A robot's gripper hangs from three stacked parts that must share one axis: a steel flange on top, an aluminium plate in the middle and another aluminium plate below. This part lines them up; screws elsewhere hold them together.

Datum: the top of the lowest plate, upward positive.

- Lowest plate: recess of 100 mm, 6 mm deep.
- Middle plate: 20 mm thick, bored 100 mm through.
- Flange: recess of 100 mm, 6.5 mm deep, its face at 20 mm.
- The parts are taken apart by hand when the gripper is changed.
- Side load, if the screws' grip were lost in the fastest swing: 3.4 kN.
- Keep it light, as it rides at the arm's end.
- 150 a year.

One ring through all three parts puts them on a single diameter, where two separate spigots would add their errors. It is 99.96 mm outside, so it slides in by hand with little play.

At 32 mm long it stands on the lowest recess's floor and ends 0.5 mm short of the flange's. It therefore never holds the faces apart.

An 88 mm bore leaves a 6 mm wall and takes away most of the mass of a solid disc. The side load needs no more: after the chamfers about 4 mm of height bears in each recess, and 3,400 / (100 × 4) is 8.5 MPa, little even for aluminium.

I turn it from C45 tube, which stands repeated fitting better than aluminium on aluminium. Both outer edges have a 1 mm lead-in.

The model, in build123d:

```python
"""Centring ring. It reaches from the tool flange through the tool plate into the adapter plate."""

from build123d import *

LEAD_IN = 1
PLAY = 0.04
TOOL_BORE = 88
TOOL_PILOT = (100, 6)
TOOL_PLATE_T = 20


def revolved(*points):
    """The solid that a half section of (r, z) corners sweeps about z; a third number rounds that corner."""
    with BuildPart() as solid:
        with BuildSketch(Plane.XZ) as half:
            Polygon(*[p[:2] for p in points], align=None)
            for r, z, radius in (p for p in points if len(p) > 2):
                fillet(half.vertices().sort_by_distance((r, z, 0))[0], radius)
        revolve(axis=Axis.Z)
    return solid.part


def stepped(start, *steps, edge=LEAD_IN):
    """A shaft along z from start, in steps of (diameter, up to z), with its outer edges chamfered."""
    points, sizes = [(0, start)], [0, *(d for d, _ in steps), 0]
    for k, (d, end) in enumerate(steps):
        points += [(d / 2 - edge, start), (d / 2, start + edge)] if edge and d > sizes[k] + 2 * edge else [(d / 2, start)]
        points += [(d / 2, end - edge), (d / 2 - edge, end)] if edge and d > sizes[k + 2] + 2 * edge else [(d / 2, end)]
        start = end
    return revolved(*points, (0, start))


def seat(*steps, edge=LEAD_IN):
    """Cuts a bore into the face at z = 0, in steps of (diameter, depth), with a lead-in at its mouth."""
    points, depth = [(0, 0), (steps[0][0] / 2 + edge, 0)] if edge else [(0, 0)], edge
    for d, end in steps:
        points += [(d / 2, -depth), (d / 2, -end)]
        depth = end
    add(revolved(*points, (0, -depth)), mode=Mode.SUBTRACT)


with BuildPart() as ring:
    add(stepped(-TOOL_PILOT[1], (TOOL_PILOT[0] - PLAY, TOOL_PLATE_T + TOOL_PILOT[1])))
    with Locations((0, 0, TOOL_PLATE_T + TOOL_PILOT[1])):
        seat((TOOL_BORE, TOOL_PLATE_T + 2 * TOOL_PILOT[1]), edge=0)

result = ring.part
```
